A cart's cabinet has 1.5 mm sheet walls, 700 × 1,200 outside with R65 corners. They need a flange at the bottom, to bolt to the floor, and one at the top, to carry the deck. One shape should serve for both, which makes 600 a year.

From the cabinet's middle, M8 bolts sit at x ±320, y −500, 0 and 500. The upper flange also carries a switch panel on M5 screws at x 320, y 130, 300 and 470. The walls are welded on. Later a welder is lowered in from above; it reaches x 300 and, with its feet, y −544.

When the cart hangs from a crane, about 260 kg hangs below the upper flange. Assume two diagonally opposite corner bolts carry it all, 1.3 kN each.

The flange is a closed ring, 700 × 1,200 outside, cut by laser from 4 mm S235. Being one piece, it also holds the four walls square while they are welded.

The ring is 45 mm wide. Its inner edges lie at x 305 and y 555, so the welder passes with 5 mm beside it and 11 mm at its end, and the M8 holes keep 15 mm from centre to edge.

Lifting bends it: 1.3 kN at 28.5 mm from the wall is 37 N m. Over a strip 100 mm wide and 4 thick (267 mm³) that is 139 MPa, against a yield of 235.

All rings get both sets of holes, six of 9 mm and three of 5.5, so there is only one part to stock.

The model, in CadQuery:

```python
"""Ledge."""

import cadquery as cq

CLEAR = {3: 3.4, 4: 4.5, 5: 5.5, 6: 6.6, 8: 9, 10: 11, 12: 13, 16: 17}  # clearance holes
CART_WIDTH = 700
CART_LENGTH = 1200
CART_CORNER = 65
LEDGE = 4
LEDGE_WIDTH = 45
BODY_BOLTS = [(x, y) for x in (-320, 320) for y in (-500, 0, 500)]
PANEL_SCREWS = [(320, y) for y in (130, 300, 470)]

opening = (
    cq.Workplane("XY")
    .rect(CART_WIDTH - 2 * LEDGE_WIDTH, CART_LENGTH - 2 * LEDGE_WIDTH)
    .extrude(LEDGE)
    .edges("|Z")
    .fillet(CART_CORNER - LEDGE_WIDTH)
)

ledge = (
    cq.Workplane("XY")
    .rect(CART_WIDTH, CART_LENGTH)
    .extrude(LEDGE)
    .edges("|Z")
    .fillet(CART_CORNER)
    .cut(opening)
)
bolt_holes = cq.Workplane("XY").pushPoints(BODY_BOLTS).circle(CLEAR[8] / 2).extrude(LEDGE)
screw_holes = cq.Workplane("XY").pushPoints(PANEL_SCREWS).circle(CLEAR[5] / 2).extrude(LEDGE)

result = ledge.cut(bolt_holes).cut(screw_holes)
```
